A ball screw nut lifts a robot's tool shaft when a toothed belt turns it. This pulley connects belt and nut.

Datum: the nut's lower face, on the shaft's axis.
- Nut: 38 mm body above the datum; a 24 mm centring neck 3 mm long below it; four M4 threads, 8 mm deep, on a 31 mm circle, reached from below.
- Belt: 3GT profile, 9 mm wide, its middle 2.5 mm below the datum. The ratio asks for 50 teeth. The motor's pulley has flanges on both sides.
- Torque to 3.2 N m, up to 3,600 rpm, with constant reversing.
- A second nut begins 14.5 mm below the datum, and a fixed bearing ring 8.5 mm above it.
- 1,500 a year.

Cutting teeth for 1,500 pulleys is avoidable: 3GT bar with 50 teeth can be bought in 6061, and each pulley is parted off, bored and drilled. Aluminium also keeps down the inertia that the motor reverses on each stroke.

The face is 12 mm, 1.5 mm more than the belt on each side. It has no flanges, since the motor's pulley guides the belt.

With the belt's middle so close to the nut's face, the pulley has to overlap the nut. A 38.5 mm pocket, 3.5 mm deep, clears the body and leaves 3.1 mm under the tooth gaps. Centring is left to the 24 mm bore on the neck.

Four M4 screws go up through 8.5 mm of metal into the nut. Their heads end 12.5 mm below the datum, 2 mm above the second nut.

CAD program (CadQuery, mm):

```python
"""Lift pulley."""

import math
import cadquery as cq


def circle(pcd, count, start=0, x=0):
    """Places on a bolt circle."""
    turns = [math.radians(start + 360 * k / count) for k in range(count)]
    return [(x + pcd / 2 * math.cos(a), pcd / 2 * math.sin(a)) for a in turns]


STROKE = 200
CLEAR = {3: 3.4, 4: 4.5, 5: 5.5, 6: 6.6, 8: 9, 10: 11}
LEAD_IN = 0.5
Z_SNOUT = 344.5
SHAFT_LENGTH = 410
Z_TOOL = 299
COLLAR_H = 12
Z_LOW_COLLAR = 329
OVERTRAVEL = Z_SNOUT - Z_LOW_COLLAR - COLLAR_H  # from either end of the stroke to its bumper
NUT_D = 38
SCREW_NUT_H, SCREW_NUT_SCREWS = 45, circle(31, 4)
NUT_PILOT = 24
BUMPER_T = 3
Z_TOP_COLLAR = Z_TOOL + SHAFT_LENGTH - COLLAR_H
Z_SCREW_NUT = Z_TOP_COLLAR - STROKE - OVERTRAVEL - BUMPER_T - SCREW_NUT_H
GT3_PITCH, GT3_LINE = 3, 0.38  # pitch line over the tips
GT3_DEPTH, GT3_BOTTOM, GT3_FLANK, GT3_OFFSET, GT3_EDGE = 1.14, 0.85, 1.52, 0.61, 0.25  # the gap's depth and arcs
LIFT_TEETH, LIFT_BELT_WIDTH, LIFT_BELT_Z = 50, 9, 443


def pitch_radius(teeth):
    return teeth * GT3_PITCH / (2 * math.pi)


def crossing(first, a, second, b):
    """The point at distance a from first and b from second, to the right of the line between them."""
    span = second - first
    along, way = (a * a - b * b + span.Length**2) / (2 * span.Length), span.normalized()
    return first + way * along + cq.Vector(way.y, -way.x) * math.sqrt(a * a - along * along)


def tip_radius(teeth):
    return pitch_radius(teeth) - GT3_LINE


def turned(p, angle):
    """A point turned about the origin."""
    c, s = math.cos(math.radians(angle)), math.sin(math.radians(angle))
    return (p.x * c - p.y * s, p.x * s + p.y * c)


def toothed(teeth, z):
    """The section of a GT pulley at height z: each gap has a round bottom, two flared flanks and rounded edges. A tooth points along +x."""
    tip, step = tip_radius(teeth), 360 / teeth
    bottom = cq.Vector(tip - GT3_DEPTH + GT3_BOTTOM, 0)  # the centres of the three arcs, for a gap on +x
    flank = bottom + cq.Vector(math.sqrt((GT3_FLANK - GT3_BOTTOM) ** 2 - GT3_OFFSET**2), -GT3_OFFSET)
    edge = crossing(flank, GT3_FLANK + GT3_EDGE, cq.Vector(0, 0), tip - GT3_EDGE)
    half = [
        flank + (bottom - flank).normalized() * GT3_FLANK,
        flank + (edge - flank).normalized() * GT3_FLANK,
        edge.normalized() * tip,
    ]
    ends = [*[cq.Vector(p.x, -p.y) for p in half[::-1]], *half]
    points = [turned(p, (k + 0.5) * step) for k in range(teeth) for p in ends]
    radii = [-GT3_EDGE, GT3_FLANK, GT3_BOTTOM, GT3_FLANK, -GT3_EDGE, -tip] * teeth
    section = cq.Workplane("XY", origin=(0, 0, z)).moveTo(*points[0])
    for end, radius in zip(points[1:] + points[:1], radii):
        section = section.radiusArc(end, radius)
    return section.close()


LIFT_LOW, LIFT_TOP = (LIFT_BELT_Z + side * (LIFT_BELT_WIDTH / 2 + 1.5) - Z_SCREW_NUT for side in (-1, 1))
NUT_ROOM = NUT_D / 2 + 0.25

# the pilot bore and the room for the nut, with their lead-ins
bore = (
    cq.Workplane("XZ")
    .polyline([
        (0, LIFT_LOW),
        (NUT_PILOT / 2, LIFT_LOW),
        (NUT_PILOT / 2, -LEAD_IN),
        (NUT_PILOT / 2 + LEAD_IN, 0),
        (NUT_ROOM, 0),
        (NUT_ROOM, LIFT_TOP - 0.3),
        (NUT_ROOM + 0.3, LIFT_TOP),
        (0, LIFT_TOP),
    ])
    .close()
    .revolve(360, (0, 0), (0, 1))
)
screws = cq.Workplane("XY").pushPoints(SCREW_NUT_SCREWS).circle(CLEAR[4] / 2).extrude(LIFT_LOW)

pulley = toothed(LIFT_TEETH, LIFT_LOW).extrude(LIFT_TOP - LIFT_LOW).cut(bore).cut(screws)

result = pulley
```
